Two of these carry the shaft ends of a tilting flask cradle, one on each column. Datum: the tilt axis where it meets the column's face; z points toward the cradle, y up.
- Column: 80 mm wide, with M5 threads at x = ±20 that can be set at any height. Dowel holes go through its 3 mm wall at x = 0: Ø5.02 at y = -25 and Ø5.1 at y = -62.
- Bearing: 6802, 15 x 24 x 5 mm. The shaft's shoulder meets its inner ring at z = 12. The driven shaft runs on through its plate to a coupling in the column; a 3 mm lead leaves the hollow end of the other.
- The cradle turns past at z = 27.
- Load: the cradle with a full flask weighs about 3 kg, shared by two plates, and turns at 240°/s.
- Both bearings must line up after dismantling.
- Splashes; wiped clean.
- 40 a year.

Fifteen newtons per bearing is nothing; alignment is the task. So the plate is milled from 6061-T6, its seat bored true to the back face, and located by dowels instead of by its screws.

The shoulder at 12 mm sets the thickness. The 5 mm bearing lies flush with the front, in a seat of 23.99 mm that holds it by a light press. Behind it a Ø21 lip, 7 mm thick, supports only the outer ring. The cradle still passes at 15 mm.

The two dowels are pressed into the plate, 37 mm apart. The upper one fixes the place, and the lower, in its looser hole, keeps the plate upright. Between them, at y = -45, two countersunk M5 screws clamp it and stay below the surface.

The outline is 80 mm wide, like the column. It ends 5 mm above the bearing and 8 mm below the lower dowel's centre. Each side edge also has an M6 thread. Anodising takes the wiping. Splashes reach the bearing, which lies uncovered in the front, and a plain 6802 has no seals. So the bearing is a 6802-2RS, with a rubber seal on each side: it has the same size, and 240°/s is only 40 rpm, which is slow for its seals.

The part in CadQuery (millimetres):

```python
"""Bearing plate. Bearing plate; z = 0 lies on the column."""

import cadquery as cq

TIGHT = 0.02
BEARING_OUT = 24                        # 6802-2RS, sealed against splashes
BEARING_WIDE = 5
BEARING_LIP = 21
BEARING_SEAT = BEARING_OUT - 0.01       # N7
SLOT_X = 20
PILLOW, PILLOW_TOP, PILLOW_SCREWS, PILLOW_PINS = (80, 87, 12), 17, -45, (-25, -62)   # screws and pins
PITCH = {2: 0.4, 2.5: 0.45, 3: 0.5, 4: 0.7, 5: 0.8, 6: 1, 8: 1.25, 10: 1.5}
CLEAR = {2: 2.4, 2.5: 2.9, 3: 3.4, 4: 4.5, 5: 5.5, 6: 6.6, 8: 9, 10: 11}
SUNK_HEAD = {2.5: 5.6, 3: 6.72, 4: 8.96, 5: 11.2, 6: 13.44, 8: 17.92}  # ISO 10642


def tapped(x, y, z, m, depth):
    """Cutter for a tapped hole that enters the side edge at x and runs towards -x; depth is the thread's."""
    pitch = PITCH[m]
    r = (m - pitch) / 2
    end = depth + 1.6 * pitch
    return (
        cq.Workplane("XY", origin=(x, y, z))
        .polyline([(0, 0), (0, m / 2), (-depth, m / 2), (-depth, r), (-end, r), (-end - 0.6 * r, 0)])
        .close()
        .revolve(360, (0, 0, 0), (1, 0, 0))
    )


thick = PILLOW[2]
plate = (
    cq.Workplane("XY", origin=(0, PILLOW_TOP - PILLOW[1], 0))
    .box(*PILLOW, centered=(True, False, False))
    .edges("|Z").fillet(2)
    .faces(">Z").workplane(origin=(0, 0, 0))
    .cboreHole(BEARING_LIP, BEARING_SEAT, BEARING_WIDE)
    .faces(">Z").edges(cq.selectors.RadiusNthSelector(-1)).chamfer(0.4)
)

# Screws and dowels through it; a tapped hole in each side edge.
plate = (
    plate.faces(">Z").workplane(origin=(0, 0, 0))
    .pushPoints([(side * SLOT_X, PILLOW_SCREWS) for side in (-1, 1)])
    .cskHole(CLEAR[5], SUNK_HEAD[5] + 2 * 0.1, 90)
    .faces(">Z").workplane(origin=(0, 0, 0))
    .pushPoints([(0, y) for y in PILLOW_PINS])
    .hole(5 - TIGHT)
)
side_hole = tapped(PILLOW[0] / 2, PILLOW_TOP - 10, thick / 2, 6, 9)

result = plate.cut(side_hole).cut(side_hole.mirror("YZ"))
```
